The front of a robot's crossbeam is open, and fingers and dust must be kept off the rails and belt inside. What closes it is fixed only at its two ends, because a carriage runs behind it and reaches out above and below. Columns stand 536 mm apart. At 262 mm either side of the middle there is a flat seat 12 mm long, with M3 threads 24 mm above and below the centreline. The carriage's plate passes 3.5 mm behind the seats' plane, and its arms pass 43 mm above and below the centreline. The beam's flanges begin 49 mm above and below it. The head passes 12.5 mm ahead of that plane. The part is in full view and carries only its own weight and a light touch. We build 50 robots a year.

It spans more than half a metre on two end seats, so it has to be straight and stay clear of moving parts on all sides. An extruded flat in 6063-T6, sawn and drilled, comes straight and needs no bending.

It is 84 mm wide, 1 mm clear of the carriage's arms at both edges, and 535 mm long, which leaves 0.5 mm at each column. It is 2.5 mm thick. A 5 N push in the middle bends it 2 mm if the ends hinge (I = 109 mm⁴), within the 3.5 mm behind it; a hard push would touch the carriage.

A slot 7 mm wide stays open between each edge and the beam's flange, for the arms. A finger is too thick to reach the rails or belt through it, but fine dust gets in. The strip alone misses that need. The beam's designer is therefore asked to glue a flat brush, at most 3 mm thick, along the front of each flange. Its bristles reach 8 mm in from the flange's edge, so they lap 1 mm over the front of the strip, and they give way to the arms. The beam has no such brushes yet, and until it has, the need stays missed. Some fine dust will still pass, so the rails must also be wiped and oiled at service.

Two grooves, 0.4 mm deep, run along the screw lines and mark where the four 3.4 mm holes go.

CAD program (build123d, mm):

```python
"""Beam strip, drawn lying on its back: z = 0 is the seats' plane, z points to the robot's front, and y runs up and down from the centreline."""

from build123d import *

UP = (0, 0, 1)
CUT = Mode.SUBTRACT


def both(size):
    return (-size, size)


def grid(xs, ys, zs):
    """Every point with one of these x, y and z; a single number stands for itself."""
    xs, ys, zs = (v if isinstance(v, (tuple, list)) else [v] for v in (xs, ys, zs))
    return [(x, y, z) for x in xs for y in ys for z in zs]


CLEARANCE = {2: 2.4, 2.5: 2.9, 3: 3.4, 4: 4.5, 5: 5.5, 6: 6.6, 8: 9}
COUNTERBORE = {2: 4.2, 2.5: 5, 3: 6, 4: 8, 5: 9.5, 6: 11}
CONE_HEAD = 2.24  # ISO 10642, times the thread's diameter
SPAN = 536
STRIP_W = 84  # the brushes asked for on the beam's flanges will lap 1 over each edge
STRIP_T = 2.5
STRIP_SCREW_Y = both(24)
X_END = 12


def at(point, way=UP):
    return Location(Plane(point, z_dir=way))


def outline(corners, plane=Plane.XY):
    """A sketch through corners (u, v) or (u, v, radius)."""
    points = [c[:2] for c in corners]
    if sum(a[0] * b[1] - a[1] * b[0] for a, b in zip(points, points[1:] + points[:1])) < 0:
        points.reverse()
    with BuildSketch(plane, mode=Mode.PRIVATE) as sketch:
        Polygon(*points, align=None)
        for u, v, radius in (c for c in corners if len(c) == 3):
            fillet(sketch.vertices().sort_by_distance((u, v, 0))[0], radius)
    return sketch.sketch


def boss(points, way, d, height, mode=Mode.ADD):
    with Locations(*(at(p, way) for p in points)):
        Cylinder(d / 2, height, align=(Align.CENTER, Align.CENTER, Align.MIN), mode=mode)


def drill(points, way, d, depth):
    """Holes into a face that looks along `way`."""
    boss(points, -Vector(way), d, depth, CUT)


def countersink(points, way, d, hole):
    with Locations(*(at(p, way) for p in points)):
        Cone(hole / 2, d / 2, (d - hole) / 2, align=(Align.CENTER, Align.CENTER, Align.MAX), mode=CUT)


def clear(points, way, m, depth, sunk=0, cone=False):
    """Clearance holes for screws of size m: plain, counterbored `sunk` deep, or countersunk."""
    drill(points, way, CLEARANCE[m], depth)
    if sunk:
        drill(points, way, COUNTERBORE[m], sunk)
    if cone:
        countersink(points, way, CONE_HEAD * m, CLEARANCE[m])


def strip_section():
    """Two fine grooves mark the screw lines."""
    grooves = [p for y in reversed(STRIP_SCREW_Y) for p in ((y + 0.6, STRIP_T), (y, STRIP_T - 0.4), (y - 0.6, STRIP_T))]
    y = STRIP_W / 2
    return outline([(-y, 0, 0.5), (y, 0, 0.5), (y, STRIP_T, 0.5), *grooves, (-y, STRIP_T, 0.5)], Plane.YZ)


with BuildPart() as strip:
    extrude(strip_section(), SPAN / 2 - 0.5, both=True)
    clear(grid(both((SPAN - X_END) / 2), STRIP_SCREW_Y, STRIP_T), UP, 3, STRIP_T)

result = strip.part
```
